This part closes the rear of a welded box column that carries a lift and a fast horizontal beam. Heights are from the column's foot, widths from its middle.

- Side plates, 6.35 mm thick, have their outer faces at ±190 and end at height 667.
- Sloped side covers widen the foot to ±250 up to height 189, then slope in to ±222 at 217.
- A hood slides over the top. Its inside is 382 mm wide, with corners sloping inward from height 667 to 693.
- A fitter must reach screws at ±108, heights 362 to 478, and the lift motor below them.
- A removable cover, 340 by 560 mm, closes the access with six M4 screws at ±161, heights 37, 308 and 579.
- A crash of the beam loads this face with about 2.5 kN sideways, 430 mm up.
- 60 a year.

The back has two opposing jobs: to complete the box and to let hands in. It is one laser-cut S235 plate whose outline follows the side covers, side plates and hood, so it can be welded along its edges.

The opening is 300 by 520 mm with 12 mm corners, from height 48 to 568. It exposes all the named screws. It leaves 40 mm of plate at each side, 48 mm below and 125 mm above. The side strips are welded to the 6.35 mm side plates, so the two act together as angles when the beam crashes.

At 4.76 mm the plate holds almost seven turns of M4 thread, enough to tap the cover's six holes directly, without nuts. They lie 11 mm outside the opening. Powder coat follows welding.

The model, in build123d:

```python
"""Column back."""

from build123d import *

P5 = 4.76


def grid(us, vs):
    return [(u, v) for u in us for v in vs]


def pair(half, middle=0):
    return (middle - half, middle + half)


def row(count, pitch, middle=0):
    return [middle + (k - (count - 1) / 2) * pitch for k in range(count)]


CAB_W = 500
COL_W = 380
COL_H = 693.1
COL_BEVEL = 26.3
SHOULDER_H, SHOULDER_BEVEL = 217, 28
REAR_W, REAR_H, REAR_Z = 340, 560, 308
REAR_SCREWS = grid(pair(REAR_W / 2 - 9), row(3, REAR_H / 2 - 9))


def back(y, points):
    return [Pos(x, y, z) * Rot(-90, 0, 0) for x, z in points]


def shifted(points, by):
    return [(u + by[0], v + by[1]) for u, v in points]


def mirrored(half):
    """A symmetric outline from its right half."""
    return [*half, *[(-u, v) for u, v in half[::-1]]]


BELOW = (Align.CENTER, Align.CENTER, Align.MAX)
CUT = Mode.SUBTRACT


def area(us, vs, r=0, mode=Mode.ADD):
    with Locations((sum(us) / 2, sum(vs) / 2)):
        sizes = abs(us[1] - us[0]), abs(vs[1] - vs[0])
        RectangleRounded(*sizes, r, mode=mode) if r else Rectangle(*sizes, mode=mode)


def bore(places, d, depth):
    with Locations(*places):
        Cylinder(d / 2, depth, align=BELOW, mode=CUT)


def tap(places, m, depth):
    bore(places, m, depth)


def outline(points, r=0):
    with BuildSketch() as sketch:
        Polygon(*points, align=None)
        if r:
            fillet(sketch.vertices(), r)
    return sketch.sketch


def column_outline():
    foot, half = CAB_W / 2, COL_W / 2
    return outline(mirrored([(foot, 0), (foot, SHOULDER_H - SHOULDER_BEVEL), (foot - SHOULDER_BEVEL, SHOULDER_H), (half, SHOULDER_H),
                             (half, COL_H - COL_BEVEL), (half - COL_BEVEL, COL_H)]))


with BuildPart() as part:
    with BuildSketch(Plane.XZ):
        add(column_outline())
        area(pair(REAR_W / 2 - 20), pair(REAR_H / 2 - 20, REAR_Z), 12, CUT)
    extrude(amount=-P5)
    tap(back(P5, shifted(REAR_SCREWS, (0, REAR_Z))), 4, P5)

result = part.part
```
